Each contact in our moulded mains connector sits in a pocket that must be shut before PVC is injected round it at up to 20 MPa. Design the closure: 180,000 a year, three to a cord.

Take the connector's face as zero along the pocket, and the blade's middle as zero across it. The pocket, in glass-filled PBT, ends at 34.5, where it is 7.9 wide and 6.5 high. Its corners have a radius of 2.4. A groove 4.3 high, half round at its wide end, widens it to 4.4 on one side and 5.0 on the other. Both narrow towards the face by 0.5° a side. The next pocket lies 8 mm above or below, and two of the three stand side by side, 13 mm apart, with their wide sides facing.

The contact's channel ends at 28 and has a 2.1 mm gap between its walls, open towards the narrow side. It must be centred, and backed against 20 N from the blade. Its crimp runs from 29 to 32.5, between 1.7 and 4.9 towards the wide side. A 2.8 mm insulated core leaves there, 3.75 off the middle. The core is already crimped when this part goes on. Glow-wire resistance applies.

Because the core is crimped first, the cap has to go on from the side, so it has an open slot. The slot is 2.5 mm wide and squeezes the 2.8 mm core, which shuts out the melt. I mould it in PBT-GF30 V0, which is stiff enough to stand up to the melt and resists flame.

From 33 to 34.5 it fills the pocket with 0.06 mm of press. A flange of 10.6 x 7.5 mm, 1.2 thick, lies on the carrier's back, where the melt only presses it tighter. At 7.5 high it clears its neighbour by 0.5.

A post reaches forward past the crimp and ends 0.1 mm behind the channel, to take the blade's push. Its upright web, 1.5 thick, spans the pocket and props roof and floor. A 2 mm tongue on its end enters the channel's gap and centres it. At the back a fin runs to 40 and keys into the PVC.

The part in FreeCAD (millimetres):

```python
"""Carrier cap. It goes onto a crimped contact from the side. Its post backs the contact and props the pocket's walls; its tongue centres the channel."""

import math

import FreeCAD as App
import Part
from FreeCAD import Vector

DRAFT = 0.5
PRESS = 0.06
PLAY = 0.1
EDGE = 0.5
STRIP = 1
CHANNEL_GAP = 2.1
WEB_Y = 4.9
EDGE_Y = 4.2
BOX_X = 22
BOX_END = 28
CARRIER_END = 34.5
POCKET_X, POCKET_W, POCKET_H, POCKET_R = 3.6, 7.4, 6, 2.4
WELL_H = 5.6
CAP_X, CAP_END, CAP_W, CAP_H, CAP_R = 33, 35.7, 10.6, 7.5, 2
CORE_SLOT, TONGUE_L, FIN_T, FIN_END = 2.5, 2, 1.5, 40
CHANNEL_H = CHANNEL_GAP + 2 * STRIP
FOLD_Y = WEB_Y - CHANNEL_H / 2
CORE_AT = Vector(0, WEB_Y + PLAY - CORE_SLOT / 2, 0)
CAP_Y = (WEB_Y - EDGE_Y - PLAY) / 2


def rectangle(x, width, height, y=0.0):
    """A rectangular wire across the carrier."""
    y1, y2, z = y - width / 2, y + width / 2, height / 2
    return Part.makePolygon(
        [Vector(x, y1, -z), Vector(x, y2, -z), Vector(x, y2, z), Vector(x, y1, z), Vector(x, y1, -z)]
    )


def round_ended(x, end, centre, r):
    """A wire across the carrier, flat at one end and round about the centre at the other."""
    tip = centre + math.copysign(r, centre - end)
    a, b = Vector(x, end, -r), Vector(x, centre, -r)
    c, d = Vector(x, centre, r), Vector(x, end, r)
    return Part.Wire(
        [
            Part.makeLine(a, b),
            Part.Arc(b, Vector(x, tip, 0), c).toShape(),
            Part.makeLine(c, d),
            Part.makeLine(d, a),
        ]
    )


def block(x1, x2, width, height, y=0.0):
    """A straight block along the carrier."""
    return Part.makeBox(x2 - x1, width, height, Vector(x1, y - width / 2, -height / 2))


def drafted(x, length, width, height, y=0.0):
    """A block that narrows from x towards the connector's face."""
    shrink = 2 * length * math.tan(math.radians(DRAFT))
    wide = rectangle(x, width, height, y)
    narrow = rectangle(x - length, width - shrink, height - shrink, y)
    return Part.makeLoft([wide, narrow], True, True)


def round_long_edges(shape, radius):
    """Fillet the edges that run along the carrier."""
    return shape.makeFillet(radius, [e for e in shape.Edges if e.BoundBox.XLength > 0.1])


def fin(start):
    """A fin that keys into the PVC, and keeps the PVC's wall thin."""
    shrink = (FIN_END - start) * math.tan(math.radians(DRAFT))
    w, h = FIN_T - 2 * EDGE, WELL_H - 2 * EDGE
    root = rectangle(start, w, h).makeOffset2D(EDGE)
    tip = rectangle(FIN_END, w, h).makeOffset2D(EDGE - shrink)
    return Part.makeLoft([root, tip], True, True)


def pocket(over=0.0):
    """The carrier's pocket: an arch round the contact, and at its back a groove that holds both edges of the channel and stops it."""
    # both narrow towards the connector's face
    length = CARRIER_END - POCKET_X
    grow = length * math.tan(math.radians(DRAFT))
    arch = drafted(CARRIER_END, length, POCKET_W + over + 2 * grow, POCKET_H + over + 2 * grow)
    arch = round_long_edges(arch, POCKET_R + over / 2)
    length = CARRIER_END - BOX_X
    grow = length * math.tan(math.radians(DRAFT))
    r = (CHANNEL_H + over) / 2
    edge = -(EDGE_Y + PLAY + over / 2)
    wide = round_ended(CARRIER_END, edge - grow, FOLD_Y, r + grow)
    narrow = round_ended(BOX_X, edge, FOLD_Y, r)
    groove = Part.makeLoft([wide, narrow], True, True)
    return arch.fuse(groove)


def cap_back():
    """The flange, which the melt presses onto the carrier's back, and its fin."""
    flange = round_long_edges(block(CARRIER_END, CAP_END, CAP_W, CAP_H, CAP_Y), CAP_R)
    return flange.fuse(fin(CAP_END))


def core_slot():
    """The cap's open slot. Between it and the pocket's end the core's insulation is squeezed by 15%, and keeps the melt out."""
    profile = round_ended(CAP_X, CAP_W, CORE_AT.y, CORE_SLOT / 2)
    return Part.Face(profile).extrude(Vector(CAP_END - CAP_X, 0, 0))


post_l = CAP_X - BOX_END - PLAY
post = drafted(CAP_X, post_l, FIN_T, CAP_H)
web = drafted(CAP_X, post_l, CAP_W, CHANNEL_GAP + PLAY, -CAP_W / 2)
plug = block(CAP_X, CARRIER_END, CAP_W, CAP_H)
tongue = round_long_edges(
    block(
        BOX_END + PLAY - TONGUE_L,
        BOX_END + PLAY,
        EDGE_Y - EDGE,
        CHANNEL_GAP,
        -(EDGE_Y - EDGE) / 2,
    ),
    EDGE,
)

result = (
    post.fuse(web)
    .fuse(plug)
    .common(pocket(PRESS))
    .fuse(tongue)
    .fuse(cap_back())
    .cut(core_slot())
    .removeSplitter()
)
Part.show(result)
```
